A diaphragm pump has to stand on an equipment deck. Origin: pump shaft at the rear face of the pump's flange; x forward along the shaft, z up.

- Flange: M3 clearance holes at y ±23, z ±20.
- A 22 mm boss runs back from the flange. At x −4.5 it carries a cross arm 57.5 mm wide with the motor behind it, and these stay on.
- The pump's top plate overhangs the flange face from z 27 up.
- Deck surface at z −39, with M3 clearance holes at (x, y) = (−16, −12), (−16, 20) and (−31, 20). The motor covers this area, so screws enter from below.
- The deck ends at y −29; another unit starts at y 40.
- Pump mass 1 kg, centred 55 mm above the deck; 3,200 rpm, continuous. Resonance must lie well above running speed. Shipping shocks 2 g.
- Air up to 60 °C. 100 brackets a year.

Stiffness decides this part. At 2 g the pump pushes with 20 N, only 13 MPa at the bend, but the motor shakes at 53 Hz. An upright 56 mm wide in 3 mm 304 stainless, with the foot's bending up to its first screws counted in, has a stiffness of about 250 N/mm at the pump's centre, which puts resonance near 80 Hz on a rigid deck. With 1.5 mm sheet it would be 28 Hz, below running speed. The deck's own give lowers the figure, so it needs a test.

The bracket is a laser-cut angle with one bend of 4 mm inside radius. The cross arm can't pass a closed hole, so a 24 mm notch, open at the top, lets the upright slide up round the boss. The upright ends at z 26, just under the pump's top plate.

Nuts would be out of reach beneath the motor. All seven holes are therefore tapped M3, with six turns of thread in the sheet. The foot runs 40 mm back under the motor, with one corner cut off at 45°.

CAD program (build123d, mm):

```python
"""Pump bracket."""

from math import radians, sin
from build123d import *

SHEET = 1.5
FLOOR_Z = 3  # the enclosure's floor; this, PLATE_Z, DECK and PUMP_Z are heights over the underside of the enclosure's feet
EDGE = 6
PILLAR_H = 20
ALU = 2.5
PLATE_Z = FLOOR_Z + SHEET + PILLAR_H
DECK = PLATE_Z + ALU
PUMP_Z = 66
BRACKET_T, BRACKET_R, BRACKET_W, BRACKET_FOOT, BRACKET_TAPER = 3, 4, 56, 40, 30
BRACKET_HOLES = [Vector(-16, -12), Vector(-16, 20), Vector(-31, 20)]
PUMP_GRID, MOTOR_BOSS = (46, 40), 22
CUT = Mode.SUBTRACT


def polar(radius, angle):
    return Vector(radius, 0).rotate(Axis.Z, angle)


PUMP_HOLES = [Plane.YZ.location * p for p in GridLocations(*PUMP_GRID, 2, 2)]


def bent(corner, first, second, t, radius=0):
    """Section of a strip with one bend. Its legs (length, angle) leave the outer corner, the second anticlockwise of the first."""
    a, b, radius = first[1], second[1], radius or t
    knee = polar(t / sin(radians(b - a) / 2), (a + b) / 2)
    with BuildSketch() as s:
        Polygon((0, 0), polar(*first), polar(*first) + polar(t, a + 90), knee, polar(*second) + polar(t, b - 90), polar(*second), align=None)
        fillet(s.vertices().sort_by_distance(knee)[0], radius)
        fillet(s.vertices().sort_by_distance((0, 0, 0))[0], radius + t)
    return Pos(corner) * s.sketch


rise = PUMP_Z - DECK
with BuildPart() as p:
    with BuildSketch(Plane.XZ):
        add(bent((0, -rise), (rise + PUMP_GRID[1] / 2 + EDGE, 90), (BRACKET_FOOT, 180), BRACKET_T, BRACKET_R))
    extrude(amount=BRACKET_W / 2, both=True)
    chamfer(p.edges().filter_by(Axis.Z).group_by(Axis.X)[0].sort_by(Axis.Y)[0], BRACKET_TAPER)
    with BuildSketch(Plane.YZ):
        SlotCenterPoint((0, rise), (0, 0), MOTOR_BOSS + 2)
    extrude(amount=-BRACKET_T, mode=CUT)
    with Locations(*PUMP_HOLES, *BRACKET_HOLES):
        Hole(3 / 2)

result = p.part
```
